A plug's screwed-on front must not come loose without a tool. This bolt locks it, moving in a blind tunnel 6.4 mm wide and 3.2 mm high; all distances run forward from the tunnel's closed end. The front's threaded rim arrives at 13.4 mm and has a notch 8.6 mm wide, with its bottom at 16.4 mm. The bolt must enter that notch by at least 2 mm by itself, and draw back clear of the rim. A coil spring, 3 mm across and 10.5 mm long when free, pushes from the closed end and can be pressed to 5 mm. A 3 mm screwdriver reaches in through a window in one wide face, from 6.5 to 12 mm. Slots in both side walls, from 0 to 4.4 mm and out to 4.2 mm from the centre line, are there to keep the bolt in. It is fitted blind by hand, outdoors it gets wet, and 300,000 are needed a year.

Acetal slides well when wet and makes good small springs, so bolt and retaining legs are one flat injection moulding, 6 mm wide and 2.9 mm thick.

At rest the nose stands at 16.2 mm, which is 2.8 mm into the notch. The tail has 3.3 mm to go before it meets the tunnel's end, so the nose can clear the rim by 0.5 mm.

Two legs, 0.8 mm thick, carry barbs that stand 0.7 mm out. They bend inward on the way in and snap into the side slots. That strains the legs by about 3.5%, once. No separate pin or cover is needed.

The spring lies between the legs on a tapered guide pin, so it cannot buckle. It is 8.4 mm long at rest and 5.1 mm when the bolt is back.

A slot for the screwdriver is sunk in both faces, so the bolt works either way up.

CAD program (build123d, mm):

```python
"""Locking slide. X runs forward, and the tunnel's closed end is at x = -23.4."""

from build123d import *

PLAY = 0.2
TUNNEL_X = -23.4
TUNNEL_W = 6.4
TUNNEL_H = 3.2
NOTCH_X = -7
SLIDE_TRAVEL = 3.3
SLIDE_TAIL = TUNNEL_X + SLIDE_TRAVEL
LEG_X, LEG_W, BARB_X, BARB_Y = -15, 0.8, -19, 3.7  # barbed legs keep it in
PICK_X, PICK_L, PICK_W = -12.5, 1.2, 3.5  # slot in each face for a 3 mm screwdriver, behind a window too narrow for a finger
SPRING_D = 3
SPRING_WIRE = 0.35


def outline(points, plane=Plane.XZ):
    """A closed sketch; a third number rounds that corner."""
    with BuildSketch(plane) as sketch:
        Polygon(*[p[:2] for p in points], align=None)
        for u, v, radius in (p for p in points if len(p) == 3):
            fillet(sketch.vertices().sort_by_distance((u, v, 0))[0], radius)
    return sketch.sketch


def turned(points, z=0, mode=Mode.ADD):
    """Revolves (x, radius) points about an axis along X at height z."""
    return revolve(outline(points, Plane.XZ.shift_origin((0, 0, z))), Axis((0, 0, z), (1, 0, 0)), mode=mode)


def both_sides(points):
    """A sketch that is symmetric about X, from the (x, y) points of one side, front to back."""
    return outline([*points, *((x, -y) for x, y in reversed(points))], Plane.XY)


half, thick = TUNNEL_W / 2 - PLAY, TUNNEL_H - 0.3
with BuildPart() as part:
    with BuildSketch():
        add(both_sides([(NOTCH_X - PLAY, half), (BARB_X, half), (BARB_X, BARB_Y), (BARB_X - 0.3, BARB_Y), (SLIDE_TAIL, half)]))
        with Locations((SLIDE_TAIL, 0)):  # the spring lies between the legs
            RectangleRounded(2 * (LEG_X - SLIDE_TAIL), 2 * (half - LEG_W), 0.3, mode=Mode.SUBTRACT)
    extrude(amount=thick / 2, both=True)
    with Locations((PICK_X, 0, -thick / 2), (PICK_X, 0, thick / 2)):
        Box(PICK_L, PICK_W, thick - 1, mode=Mode.SUBTRACT)
    turned([(LEG_X, 0), (LEG_X, SPRING_D / 2 - SPRING_WIRE - PLAY), (SLIDE_TAIL, 0.7), (SLIDE_TAIL, 0)])  # the spring's guide pin

result = part.part
```
